Design the piston for an air-cooled petrol engine with a 70 mm iron bore and 45 mm stroke, running at 3,000 rpm. Peak gas pressure is 40 bar, or 15.4 kN.

Take distances along the cylinder from the crank axis. The piston pin's axis moves between 55.5 and 100.5 mm. The block's top face is at 123.6 mm, and the crown should stop 1 to 1.5 mm below it.

The steel pin is 13 mm across and 56 mm long, parallel to the crankshaft, with a 1 mm wire-type circlip at each end. The rod's eye is 22 mm wide. There are two rings 1.5 mm wide and an oil ring 2.5 mm wide, all 64.4 mm inside.

At the bottom of the stroke the counterweights reach 40.5 mm from the crank axis. They lie 13.5 to 26 mm to each side of the cylinder's axis. On one side a smaller one follows, from 26 to 42 mm, and reaches 35.5 mm from the crank axis. Yearly need: 200,000.

Low weight and good heat flow call for aluminium. A356 is die cast with a core that draws out of the open skirt, then turned and bored.

The crown stands 22 mm above the pin, which leaves 1.1 mm to the block's face. It is 5 mm thick. The grooves have 63.6 mm roots, and the oil groove ends 1.2 mm above the pin's bore. Four 2 mm holes drain it inward.

The pin bosses stand about 24 mm apart, 1 mm clear of the rod on each side. Each carries the pin over about 16 mm, so the gas load gives 15,400 / (2 × 16 × 13) = 37 MPa. They end 10.5 mm below the pin, 4.5 mm clear of the counterweights, which enter the hollow skirt. The skirt ends 18 mm below the pin, 2 mm clear of the smaller counterweight, which passes under it.

The skirt is 69.88 mm across the thrust faces and 0.3 mm less along the pin, where the thick bosses expand most.

CAD program (FreeCAD, mm):

```python
"""Piston."""

import FreeCAD as App
import Part
from FreeCAD import Vector
from math import cos, radians, sin, tan

BORE_AXIS = (Vector(0, 0, 0), Vector(0, 0, 1))
CROWN = 22
SKIRT = 18
PIN = 13
RINGS = [(4.5, 1.5), (8.5, 1.5), (11.8, 2.5)]  # depth under the crown, width
RING_ROOT = 63.6
CLIP_AT = 28.2
STOCK = 0.6

PISTON_SKIN = [(34.44, -SKIRT), (34.94, -SKIRT + 0.5), (34.94, 5), (34.75, 6), (34.75, CROWN)]
OVAL_R, OVAL_OFF = 35.25, 0.46

# About the pin, which lies along y; the crown is up.
profile = [(0, -SKIRT), *PISTON_SKIN, (0, CROWN), (0, -SKIRT)]
piston = Part.Face(Part.makePolygon([Vector(r, 0, z) for r, z in profile])).revolve(*BORE_AXIS, 360)
for side in (-1, 1):
    oval = Part.makeCylinder(OVAL_R, SKIRT + CROWN, Vector(0, side * OVAL_OFF, -SKIRT))
    piston = piston.common(oval)

# The room under the crown, with the pin bosses left standing in it
profile = [
    (0, -SKIRT - STOCK), (32.3, -SKIRT - STOCK), (31.7, 1),
    (28.6, 5), (28.2, CROWN - 5), (0, CROWN - 5), (0, -SKIRT - STOCK),
]
room = Part.Face(Part.makePolygon([Vector(0, r, z) for r, z in profile])).revolve(*BORE_AXIS, 360)
top_edges = [e for e in room.Edges if all(v.Z > CROWN - 5 - 0.01 for v in e.Vertexes)]
room = room.makeFillet(3, top_edges)

# A pin boss is a rounded rectangle that narrows downwards: two crossed slabs and four corners
boss_x, boss_y, boss_r = 21.6 / 2, 29.2 / 2, 3
boss_height = CROWN + 10.5
boss_bottom = CROWN - boss_height
draft = boss_height * tan(radians(1.5))
flat_x, flat_y = boss_x - boss_r, boss_y - boss_r

across = Part.Face(Part.makePolygon([
    Vector(-boss_x + draft, -flat_y, boss_bottom),
    Vector(boss_x - draft, -flat_y, boss_bottom),
    Vector(boss_x, -flat_y, CROWN),
    Vector(-boss_x, -flat_y, CROWN),
    Vector(-boss_x + draft, -flat_y, boss_bottom),
])).extrude(Vector(0, 2 * flat_y, 0))
along = Part.Face(Part.makePolygon([
    Vector(-flat_x, -boss_y + draft, boss_bottom),
    Vector(-flat_x, boss_y - draft, boss_bottom),
    Vector(-flat_x, boss_y, CROWN),
    Vector(-flat_x, -boss_y, CROWN),
    Vector(-flat_x, -boss_y + draft, boss_bottom),
])).extrude(Vector(2 * flat_x, 0, 0))
corners = []
for sx, sy, turn in ((1, 1, 0), (-1, 1, 90), (-1, -1, 180), (1, -1, 270)):
    corner = Part.makeCone(boss_r - draft, boss_r, boss_height, Vector(0, 0, 0), Vector(0, 0, 1), 90)
    corner = corner.rotated(Vector(0, 0, 0), Vector(0, 0, 1), turn)
    corners.append(corner.translated(Vector(sx * flat_x, sy * flat_y, boss_bottom)))
pin_boss = across.multiFuse([along, *corners]).removeSplitter()

for side in (-1, 1):
    pad = pin_boss.translated(Vector(0, side * 26, 0))
    room = room.cut(pad)
piston = piston.cut(room)

for depth, width in RINGS:
    base = Vector(0, 0, CROWN - depth - width)
    groove = Part.makeCylinder(40, width, base).cut(Part.makeCylinder(RING_ROOT / 2, width, base))
    piston = piston.cut(groove)

# Pin bore and its clip grooves
piston = piston.cut(Part.makeCylinder(PIN / 2, 80, Vector(0, -40, 0), Vector(0, 1, 0)))
for side in (-1, 1):
    clip = Part.makeCylinder(
        (PIN + 1.2) / 2, 1.1, Vector(0, side * CLIP_AT, 0), Vector(0, side, 0)
    )
    piston = piston.cut(clip)

# Oil returns
oil_z = CROWN - RINGS[2][0] - RINGS[2][1] / 2
for a in (-25, 25, 155, 205):
    outward = Vector(cos(radians(a)), sin(radians(a)), 0)
    start = Vector(25 * outward.x, 25 * outward.y, oil_z)
    piston = piston.cut(Part.makeCylinder(1, 11, start, outward))

result = piston.removeSplitter()
Part.show(result)
```
